A radio-controlled tracked snow carrier needs a lower body, ten a year, that keeps its electrics dry in melting snow. Measured back from the idler axle (x), up from the ground (z) and out from the centre (y), each side at y 56 carries four M3 arm pivots from x 23.9 every 49.3, z 28.3, whose 5 mm pegs, 9 to 11 behind, swing 20° up and stop 5° down; M2.5 spring perches with 6 mm keys turned 8°, 15.8 behind each pivot, z 50.3; M3 roller posts with 6.4 mm pilots at x 72 and 164.5, z 50.5; an idler slider, its 6.8 mm tongue at x 8.6 to 31.4, z 42.5, moving 11 forward, held by a 7 mm clamp plate inside the wall and drawn by an M3 tension screw through the bow at y 49.5, z 52; and a 25 mm gearmotor at x 229.5, z 42.5, its mount screwed 19 mm out at 45°. A lid, made up of load bed, band and cab with inner walls at y 53, is pushed with 100 N and screws down at z 62.5, x 108 and 258, y 40, over a 35x72x15 mm pack, 58x70 mm board, receiver and rocker switch.

The slider's tongue needs an open slot, so the bow cannot be sealed. I let it get wet, give it a 3 mm drain, and put a bulkhead at x 98 with all the electrics behind it.

Ten bodies a year do not repay a mould, so it is printed in PETG, floor down. Walls are 3 mm and the floor 2 mm. Pads thicken the walls by 4 mm at pivots and perches and by 7 mm at the roller posts, with 2 mm pockets that keep the nuts from turning. Ten of the nuts' holes open into the dry bay, so the nuts are bedded in sealing adhesive. Brackets under the upper pads run back at 45° and so need no support. The bow and stern, which rise from the flat belly at less than 45°, do need it, and so do the two upper bosses for the motor mounts.

The lid presses 2 mm foam into a 1.4 mm groove, a 30% squeeze. Round each gearbox, a 25.1 mm bore and a 27.4 mm gland are milled in one set-up, because an O-ring leaks across printed ridges; its 1.5 mm cord is squeezed 20%. The slot's ends stop the slider, and curved pockets stop the arms' pegs. The pack's cradle leaves 1.25 mm a side.

The model, in FreeCAD:

```python
"""Hull."""

import math
import FreeCAD as App
import Part
from FreeCAD import Vector

LEFT, RIGHT = -1, 1
M3_CLEAR = 3.4
NUT_AF = 5.5
NUT_PLAY = 0.3
NUT_POCKET = 2
INSERT_D = 4
INSERT_HOLE = 7.5
M25_CLEAR = 2.7
M25_NUT_AF = 5
LEAD_IN = 0.4
PLAY = 0.2
BOND = 0.05
HALF_W, WALL, FLOOR = 56, 3, 2
BOW_X, STERN_X, BELLY_Z, DECK_Z, RIM_Z, ROOF_Z = -13.5, 274.5, 22, 62.5, 85, 130
SLANT = 21.4
NOSE = [(71, ROOF_Z), (41, 128.3), (5, 122.5), (-24, 110.3), (-44.5, 94.7), (-57, 78.7), (-61.6, 63), (-54.4, 46.3), (-33, 31.3), (BOW_X, 25.5)]
TAIL = [(267.7, RIM_Z), (272.8, 71.5), (STERN_X, DECK_Z), (269, 46), (255, 33), (238, 26), (208, BELLY_Z)]  # from the rim down to the belly
KEEL_X = 16  # the bow runs into the flat belly here
LEDGE_W, LEDGE_T, LIP_W, LIP_H, LIP_END = 6.5, 2.5, 1.6, 2, 80  # the hull's rim
BULKHEAD_X, BULKHEAD_T = 98, 2  # behind it the hull is sealed; before it, melt from the sliders' slots runs to the drain
GASKET_W = 3
GASKET_GROOVE = 1.4
GASKET_EDGE = 1.8
BED_SCREW_XS, BED_SCREW_Y = (108, 258), 40  # with room for fingers round them
BED_SCREWS = [(x, side * BED_SCREW_Y) for x in BED_SCREW_XS for side in (LEFT, RIGHT)]
BOSS_D = 9
DRAIN_X, DRAIN_D = 30, 3
PAD_PITCH, CONNECTOR_PITCH = 13, 7.4
LINK_R = 3.5
WHEELBASE, AXLE_Z, TEETH = 229.5, 42.5, 6
PITCH_R = math.sqrt(PAD_PITCH**2 + CONNECTOR_PITCH**2 + 2 * PAD_PITCH * CONNECTOR_PITCH * math.cos(math.pi / TEETH)) / (2 * math.sin(math.pi / TEETH))
GEARBOX_D = 25
EAR_R = 19
EAR_ANGLE = 45
GLAND_D = 27.4
GLAND_L = 2.2
GLAND_MOUTH = (0.3, 0.5)
GLAND_PAD, GLAND_PAD_L = 2, 32
GEARBOX_BORE = GEARBOX_D + 2 * BOND
TRAVEL = 11  # forward from where a new track is taut; it takes up more than one pad and one connector of the track
CLAMPS = (19, 28)
TONGUE = (12, CLAMPS[1])
TONGUE_W = 6.8
PLATE_T = 7
DRAW_UP = 9.5
WHEEL_D = 26.5
WHEEL_XS = [46 + 49.3 * k for k in range(4)]
WHEEL_Z = 2 * LINK_R + WHEEL_D / 2
ROLLER_D = 16.5
ROLLER_XS = (72, 164.5)
ROLLER_Z = AXLE_Z + PITCH_R - LINK_R - ROLLER_D / 2
PILOT_D = 6.4
PILOT_L = 1.5
POST_PAD = 7
ARM_L = 23.5
ARM_DROOP = 20
BUMP, REBOUND = 20, 5  # degrees
ARM_DX, ARM_DZ = ARM_L * math.cos(math.radians(ARM_DROOP)), ARM_L * math.sin(math.radians(ARM_DROOP))
PIVOT_XS, PIVOT_Z = [x - ARM_DX for x in WHEEL_XS], WHEEL_Z + ARM_DZ
FLANGE_D = 12
PEG_RS, PEG_ANGLE, PEG_D, PEG_DEPTH = (9, 11), -4, 5, 2.5  # the oblong peg that stops the rebound
WALL_PAD, PIVOT_PAD_L, PIVOT_PAD_TOP, CORBEL_W = 4, 22.5, 35.5, 9  # inside the walls, clear of the clamp plates
PERCH_DX = 15.8
PERCH_Z = 50.3
PERCH_LEAN = 8
PERCH_KEY = 6
PACK = (35, 72, 15)
PACK_X = 132
PLINTH_H = 4
STRAP_W = 8
PACK_PLAY, CRADLE_Y, CRADLE_FLARE = 1.25, 28, 1.2  # such packs come up to 2 mm larger
PACK_Z = BELLY_Z + FLOOR + PLINTH_H
BOARD = (58, 70, 1.6)
BOARD_X = 184.5
STANDOFF_H = 8
BOARD_Z = BELLY_Z + FLOOR + STANDOFF_H
BOARD_HOLES = [(x * (BOARD[0] / 2 - 4.5), y * (BOARD[1] / 2 - 4.5)) for x in (-1, 1) for y in (-1, 1)]
SWITCH_CUTOUT, SWITCH_NICHE, SWITCH_X, SWITCH_Z = (19.2, 12.9), (25, 19), 262, 48  # the KCD1 rocker cut-out, in a niche in the stern


def polar(r, angle):
    return r * math.cos(math.radians(angle)), r * math.sin(math.radians(angle))


def polygon(*points):
    """A face in the side view, from its (x, z) corners."""
    corners = [Vector(x, 0, z) for x, z in points]
    return Part.Face(Part.makePolygon(corners + corners[:1]))


def rectangle(x, z, length, height):
    """A rectangle in the side view, from its low corner."""
    return polygon((x, z), (x + length, z), (x + length, z + height), (x, z + height))


def line(a, b):
    return Part.LineSegment(Vector(a[0], 0, a[1]), Vector(b[0], 0, b[1])).toShape()


def arc(a, b, c):
    return Part.Arc(*[Vector(x, 0, z) for x, z in (a, b, c)]).toShape()


def block(length, width, height, x, y, z):
    """A box that stands centred on a place."""
    return Part.makeBox(length, width, height, Vector(x - length / 2, y - width / 2, z))


def across(face, half):
    """Extrudes a side view through the centre plane."""
    return face.translated(Vector(0, -half, 0)).extrude(Vector(0, 2 * half, 0))


def both_sides(faces, start, end):
    """Extrudes side views between two distances from the centre plane, left and right."""
    return [face.translated(Vector(0, side * start, 0)).extrude(Vector(0, side * (end - start), 0))
            for side in (LEFT, RIGHT) for face in faces]


def circles(d, places):
    return [Part.Face(Part.Wire(Part.makeCircle(d / 2, Vector(x, 0, z), Vector(0, 1, 0)))) for x, z in places]


def regular(sides, flats, turn, places):
    """Regular polygons in the side view, by their width across flats and the angle of a corner."""
    r = flats / 2 / math.cos(math.pi / sides)
    corners = [polar(r, turn + 360 * k / sides) for k in range(sides)]
    return [polygon(*[(x + dx, z + dz) for dx, dz in corners]) for x, z in places]


def bore(place, way, d, depth, mouth=LEAD_IN):
    """A flat-bottomed hole with a lead-in, down from a place."""
    lead_in = Part.makeCone(d / 2 + mouth, d / 2, mouth, place, way)
    return lead_in.fuse(Part.makeCylinder(d / 2, depth - mouth, place + way * mouth, way))


def spline(points, **tangents):
    curve = Part.BSplineCurve()
    curve.interpolate(Points=points, **tangents)
    return curve.toShape()


def outline():
    """The side outline of the tail, from its top down."""
    x, z = polar(1, SLANT - 90)
    return spline([Vector(px, 0, pz) for px, pz in TAIL], InitialTangent=Vector(x, 0, z), FinalTangent=Vector(-1, 0, 0))


def under_skin(edge, length, depth):
    """The point that lies a depth under the outline, a length along it."""
    along = min(max(length, 0), edge.Length)
    u = edge.Curve.parameterAtDistance(along, edge.FirstParameter)
    way = edge.tangentAt(u)
    return edge.valueAt(u) + way * (length - along) + Vector(way.z, 0, -way.x) * depth


def skin(depth, start=0, steps=24):
    edge = outline()
    return [under_skin(edge, start + (edge.Length - start) * k / steps, depth) for k in range(steps + 1)]


def tail_section(high, depth=0):
    """The side view of hull and bed, or of the room a depth inside them, up to a height."""
    points, bow, belly = skin(depth, -2), NOSE[-1][1] + depth, BELLY_Z + depth
    top, end = (points[0].x, points[0].z), (points[-1].x, points[-1].z)
    # The bow's arc is tangent to the belly
    run, rise = KEEL_X - BOW_X, bow - belly
    r, half_angle = (run**2 + rise**2) / (2 * rise), math.atan2(rise, run)
    middle = KEEL_X - r * math.sin(half_angle), belly + r * (1 - math.cos(half_angle))
    section = Part.Face(Part.Wire([
        spline(points),
        line(end, (KEEL_X, belly)),
        arc((KEEL_X, belly), middle, (BOW_X, bow)),
        line((BOW_X, bow), (BOW_X, top[1])),
        line((BOW_X, top[1]), top),
    ]))
    low = BELLY_Z - 1
    return section.common(rectangle(BOW_X - 1, low, STERN_X - BOW_X + 2, high - low)).Faces[0]


def rim_ring(edge, width, depth):
    """A groove round the rim of the sealed bay, an edge inside its outer faces."""
    outer, inner = [block(STERN_X - BULKHEAD_X - 2 * inset, 2 * (HALF_W - inset), depth, (BULKHEAD_X + STERN_X) / 2, 0, DECK_Z - depth)
                    for inset in (edge, edge + width)]
    return outer.cut(inner)


TENSION_SCREWS = [Vector(BOW_X, side * (HALF_W - WALL - PLATE_T / 2), AXLE_Z + DRAW_UP) for side in (LEFT, RIGHT)]
EARS = [(WHEELBASE + x, AXLE_Z + z) for x, z in (polar(EAR_R, EAR_ANGLE), polar(-EAR_R, EAR_ANGLE))]
PIVOTS = [(x, PIVOT_Z) for x in PIVOT_XS]
PERCHES = [(x + PERCH_DX, PERCH_Z) for x in PIVOT_XS]
POSTS = [(x, ROLLER_Z) for x in ROLLER_XS]
HULL_INSERTS = [*((Vector(x, y, DECK_Z), Vector(0, 0, -1)) for x, y in BED_SCREWS),
                *((Vector(BOARD_X + x, y, BOARD_Z), Vector(0, 0, -1)) for x, y in BOARD_HOLES),
                *((Vector(x, side * HALF_W, z), Vector(0, -side, 0)) for side in (LEFT, RIGHT) for x, z in EARS)]
NUT_Y, POST_NUT_Y = (HALF_W - WALL - pad + NUT_POCKET for pad in (WALL_PAD, POST_PAD))  # the floors of the nut pockets in the hull


def corbel(x, tip, width, top, foot):
    """A bracket on the inside of a wall, out to y = tip, that runs back into the wall at 45 degrees under its foot."""
    wall = math.copysign(HALF_W - WALL, tip)
    points = [(wall, top), (tip, top), (tip, foot), (wall, foot - abs(wall - tip)), (wall, top)]
    return Part.Face(Part.makePolygon([Vector(x - width / 2, y, z) for y, z in points])).extrude(Vector(width, 0, 0))


inside, floor_z = HALF_W - WALL, BELLY_Z + FLOOR
pad_y, post_y = inside - WALL_PAD, inside - POST_PAD
ledge_z, ledge_y = DECK_Z - LEDGE_T, HALF_W - LEDGE_W

room = across(tail_section(ledge_z, FLOOR), inside)
points = [(-inside, 0), (inside, 0), (inside, ledge_z - inside + ledge_y), (ledge_y, ledge_z), (-ledge_y, ledge_z), (-inside, ledge_z - inside + ledge_y), (-inside, 0)]
profile = Part.Face(Part.makePolygon([Vector(BOW_X + WALL, y, z) for y, z in points]))
room = room.common(profile.extrude(Vector(STERN_X - BOW_X, 0, 0)))
stern = STERN_X - LEDGE_W
room = room.cut(across(polygon((stern - 1, ledge_z + 1), (stern + ledge_z, 0), (stern + ledge_z, ledge_z + 1)), HALF_W))
room = room.fuse(Part.makeBox(stern - BOW_X - WALL, 2 * ledge_y, LEDGE_T, Vector(BOW_X + WALL, -ledge_y, ledge_z))).removeSplitter()

# The bulkhead, with a ledge like the walls'
bulkhead = polygon(*[(BULKHEAD_X + x, z) for x, z in (
    (0, 0), (BULKHEAD_T, 0), (BULKHEAD_T, ledge_z - LEDGE_W + BULKHEAD_T), (LEDGE_W, ledge_z), (LEDGE_W, DECK_Z), (0, DECK_Z))])
room = room.cut(across(bulkhead, inside))

# Pads on the walls for the pivots, perches, roller posts, gearboxes and motor mounts
pads = [rectangle(x - FLANGE_D / 2, BELLY_Z, PIVOT_PAD_L, PIVOT_PAD_TOP - BELLY_Z) for x in PIVOT_XS]
room = room.cut(both_sides(pads, inside, pad_y))
for places, tip in ((PERCHES, pad_y), (POSTS, post_y)):
    room = room.cut([corbel(x, side * tip, CORBEL_W, ledge_z, z - CORBEL_W / 2) for x, z in places for side in (LEFT, RIGHT)])
room = room.cut([block(GLAND_PAD_L, GLAND_PAD, ledge_z - BELLY_Z, WHEELBASE, side * (inside - GLAND_PAD / 2), BELLY_Z) for side in (LEFT, RIGHT)])
ears = []
for (x, z), way in zip(EARS, (1, -1)):
    r, end = BOSS_D / 2, z + way * BOSS_D
    ears.append(Part.Face(Part.Wire([
        arc((x - r, z), (x, z - way * r), (x + r, z)),
        line((x + r, z), (x + r, end)),
        line((x + r, end), (x - r, end)),
        line((x - r, end), (x - r, z)),
    ])))
room = room.cut(both_sides(ears, inside, HALF_W - INSERT_HOLE - 1.5))

# Posts for the bed, of which the front ones grow from the bulkhead and the rear ones from the floor, and for the board
front, rear, foot = BED_SCREW_XS[0] + BOSS_D / 2, BED_SCREW_XS[1] - BOSS_D / 2, DECK_Z - INSERT_HOLE
posts = [polygon((BULKHEAD_X, foot - front + BULKHEAD_X), (front, foot), (front, DECK_Z), (BULKHEAD_X, DECK_Z)),
         rectangle(rear, BELLY_Z, STERN_X - rear, DECK_Z - BELLY_Z)]
room = room.cut(both_sides(posts, BED_SCREW_Y - BOSS_D / 2, BED_SCREW_Y + BOSS_D / 2))
room = room.cut([Part.makeCylinder(BOSS_D / 2 - 0.5, STANDOFF_H, Vector(BOARD_X + x, y, floor_z)) for x, y in BOARD_HOLES])

# The pack's cradle: a plinth with a tunnel for the strap, and at each end a ledge with a flared fence
seat = PACK[0] + 2 * PACK_PLAY, PACK[1] + 2 * PACK_PLAY
plinth = block(PACK[0], STRAP_W + 4 * FLOOR, PLINTH_H, PACK_X, 0, floor_z)
plinth = plinth.cut(block(PACK[0], STRAP_W + 1, PLINTH_H - FLOOR, PACK_X, 0, floor_z))
fence = block(seat[0] + 2 * FLOOR, seat[1] + 2 * FLOOR, 2 * PLINTH_H, PACK_X, 0, floor_z)
fence = fence.cut(block(seat[0] + 2 * FLOOR, 2 * CRADLE_Y, 2 * PLINTH_H, PACK_X, 0, floor_z))
fence = fence.cut(block(*seat, PLINTH_H, PACK_X, 0, PACK_Z))
rims = []
for grow in (0, CRADLE_FLARE):
    dx, dy, z = seat[0] / 2 + grow, seat[1] / 2 + grow, PACK_Z + PLINTH_H - CRADLE_FLARE + grow
    rims.append(Part.makePolygon([Vector(PACK_X + i * dx, j * dy, z) for i, j in ((-1, -1), (1, -1), (1, 1), (-1, 1), (-1, -1))]))
fence = fence.cut(Part.makeLoft(rims, True, True))
room = room.cut([plinth, fence])

# The walls of the switch's niche
niche_w, niche_h = SWITCH_NICHE[0] + 2 * FLOOR, SWITCH_NICHE[1] + 2 * LEDGE_T
room = room.cut(Part.makeBox(STERN_X - SWITCH_X, niche_w, niche_h, Vector(SWITCH_X - FLOOR, -niche_w / 2, SWITCH_Z - niche_h / 2)))
room = room.removeSplitter()

hull = across(tail_section(DECK_Z), HALF_W).cut(room)
for (width, height), start, depth in ((SWITCH_NICHE, SWITCH_X, STERN_X - SWITCH_X), (SWITCH_CUTOUT, SWITCH_X - FLOOR, FLOOR)):
    hull = hull.cut(Part.makeBox(depth, width, height, Vector(start, -width / 2, SWITCH_Z - height / 2)))

# Lips that locate cab and band, and the gasket's groove
for side in (LEFT, RIGHT):
    lip_y = side * (inside - PLAY - LIP_W / 2)
    hull = hull.fuse(Part.makeBox(LIP_END - BOW_X - WALL, LIP_W, LIP_H, Vector(BOW_X + WALL, lip_y - LIP_W / 2, DECK_Z)))
hull = hull.cut(rim_ring(GASKET_EDGE - LEAD_IN, GASKET_W + 2 * LEAD_IN, GASKET_GROOVE)).removeSplitter()

# Through both walls: screws, and the slots whose ends stop the idler sliders
x1, x2, r = TONGUE[0] - TRAVEL, TONGUE[1], TONGUE_W / 2 + PLAY
slot = Part.Face(Part.Wire([
    line((x1, AXLE_Z - r), (x2, AXLE_Z - r)),
    arc((x2, AXLE_Z - r), (x2 + r, AXLE_Z), (x2, AXLE_Z + r)),
    line((x2, AXLE_Z + r), (x1, AXLE_Z + r)),
    arc((x1, AXLE_Z + r), (x1 - r, AXLE_Z), (x1, AXLE_Z - r)),
]))
holes = circles(M3_CLEAR, PIVOTS + POSTS) + circles(M25_CLEAR, PERCHES) + [slot]
hull = hull.cut(both_sides(holes, HALF_W, post_y))
for places, floor_y, af in ((PIVOTS, NUT_Y, NUT_AF), (POSTS, POST_NUT_Y, NUT_AF), (PERCHES, NUT_Y, M25_NUT_AF)):
    nuts = regular(6, af + NUT_PLAY, 30, places)
    hull = hull.cut(both_sides(nuts, floor_y, floor_y - NUT_POCKET))

# The bore that centres each gearbox, and the O-ring's gland with its lead-in
r, gland, through = GEARBOX_BORE / 2, GLAND_D / 2, WALL + GLAND_PAD
for side in (LEFT, RIGHT):
    place, way = Vector(WHEELBASE, side * HALF_W, AXLE_Z), Vector(0, -side, 0)
    hull = hull.cut(Part.makeCylinder(r, through, place, way))
    hull = hull.cut(bore(place, way, GLAND_D, GLAND_L, GLAND_MOUTH[1]) if GLAND_MOUTH[0] == GLAND_MOUTH[1] else
                    Part.makeCone(gland + GLAND_MOUTH[0], gland, GLAND_MOUTH[1], place, way).fuse(
                        Part.makeCylinder(gland, GLAND_L - GLAND_MOUTH[1], place + way * GLAND_MOUTH[1], way)))

# Pockets outside: keys of the perches, pilots of the posts, and the room in which the arms' pegs swing
keys = regular(4, PERCH_KEY + PLAY, 45 + PERCH_LEAN, PERCHES) + circles(PILOT_D + PLAY, POSTS)
hull = hull.cut(both_sides(keys, HALF_W, HALF_W - PILOT_L - PLAY))
low = PEG_ANGLE - REBOUND
lift = polar(LEAD_IN, low + 90)
corners = [(polar(r, low)[0] + lift[0], polar(r, low)[1] + lift[1]) for r in PEG_RS]
corners += [polar(PEG_RS[1], PEG_ANGLE + BUMP / 2), *[polar(r, PEG_ANGLE + BUMP) for r in PEG_RS[::-1]]]
swings = [polygon(*[(x + dx, z + dz) for dx, dz in corners]).makeOffset2D(PEG_D / 2 + LEAD_IN) for x, z in PIVOTS]
hull = hull.cut(both_sides(swings, HALF_W, HALF_W - PEG_DEPTH - LEAD_IN))

# Holes for inserts, the tension screws and the drain
hull = hull.cut([bore(place, way, INSERT_D, INSERT_HOLE) for place, way in HULL_INSERTS])
hull = hull.cut([Part.makeCylinder(M3_CLEAR / 2, WALL, place, Vector(1, 0, 0)) for place in TENSION_SCREWS])
hull = hull.cut(Part.makeCylinder(DRAIN_D / 2, 3 * FLOOR, Vector(DRAIN_X, 0, BELLY_Z - 1.5 * FLOOR)))

result = hull.removeSplitter()
Part.show(result)
```
